- The fixed core of an outrunner motor: it joins bearings and windings to an aircraft's arm.
- Datum: motor axis, z = 0 on the arm's top face, in mm.
- Arm: 8 thick, four M4 x 14 screws from below on a 21 square.
- Bearings: two 696 (6 x 15 x 5) at z = 3 to 8 and 22.5 to 27.5. The outer rings see a turning unbalance and must not creep.
- Stator: bore 18, from z = 11 to 26, bonded on. Its windings hang down to z = 7.1.
- Rotating bell: bore 45.5, lower edge at z = 8.
- Three leads, 3.2 thick, go out side by side along the arm, centred 14 from the axis.
- Loads: 54 N upward through the lower bearing, 1.2 N m about the axis.
- Air must enter from below. 8,000 a year.

Bearing seats and stator seat must share one axis, so the part is turned from 7075-T6 bar; the openings in the foot are then milled.

A tube of 17.96 mm takes the stator with 0.04 mm for glue. The stator rests on a 22 mm shoulder at z = 11. The bearing seats are bored to 14.985 mm, a light press that stops creep, which leaves a 1.5 mm wall at the upper one. Between them the bore narrows to 13.4 mm. The lower bearing goes in from below against that step, so the 54 N lift pushes it home.

The foot is 38 mm across and 6 mm thick, 1.1 mm under the windings. It is tapped right through, which gives each M4 screw nearly 6 mm of thread. The torque puts only 1.2 / (4 x 0.0148) = 20 N on each screw.

Four scallops cut the foot down to 8 mm wide legs on the diagonals. They let air in, and the leads leave through one of them.

The part in CadQuery (millimetres):

```python
"""Motor base."""

import math
import cadquery as cq

MOTOR_SQUARE = 21
BASE_D, BASE_T, BASE_LEG, BASE_HUB, BASE_CORNER = 38, 6, 8, 11.5, 3.5
STATOR_BORE = 18
STATOR_Z = 11
GLUE = 0.04
BEARING_D = 15
BEARING_W = 5
BEARING_ZS = (3, 22.5)
TUBE_BORE = 13.4
SHOULDER_D = 22
BEARING_SEAT = BEARING_D - 0.015  # N7: the outer rings carry the turning unbalance
TUBE_TOP = BEARING_ZS[1] + BEARING_W
LEAD_IN = 0.3


def turned(profile):
    """A round piece from its half section (radius, z)."""
    return cq.Workplane("XZ").polyline(profile).close().revolve(360, (0, 0), (0, 1))


r, tube, seat, c = BASE_D / 2, (STATOR_BORE - GLUE) / 2, BEARING_SEAT / 2, LEAD_IN
low = BEARING_ZS[0] + BEARING_W
edge = BASE_HUB - BASE_LEG / math.sqrt(2)
base = turned([(seat + c, 0), (r - c, 0), (r, c), (r, BASE_T - 1), (r - 1, BASE_T), (SHOULDER_D / 2, BASE_T), (SHOULDER_D / 2, STATOR_Z), (tube, STATOR_Z),
               (tube, TUBE_TOP - c), (tube - c, TUBE_TOP), (seat + c, TUBE_TOP), (seat, TUBE_TOP - c), (seat, BEARING_ZS[1]), (TUBE_BORE / 2, BEARING_ZS[1]),
               (TUBE_BORE / 2, low), (seat, low), (seat, c)])
scallop = (
    cq.Workplane("XY")
    .polyline([(BASE_HUB, -edge), (BASE_HUB + r, -edge - r), (BASE_HUB + r, edge + r), (BASE_HUB, edge)])
    .close()
    .extrude(BASE_T)
    .edges("|Z and <X")
    .fillet(BASE_CORNER)
)
for k in range(4):
    base = base.cut(scallop.rotate((0, 0, 0), (0, 0, 1), 90 * k))
base = (
    base.faces("<Z")
    .workplane(origin=(0, 0, 0))
    .rarray(MOTOR_SQUARE, MOTOR_SQUARE, 2, 2)
    .cskHole(4, 4 + 2 * c, 90, depth=BASE_T)
)

result = base
```
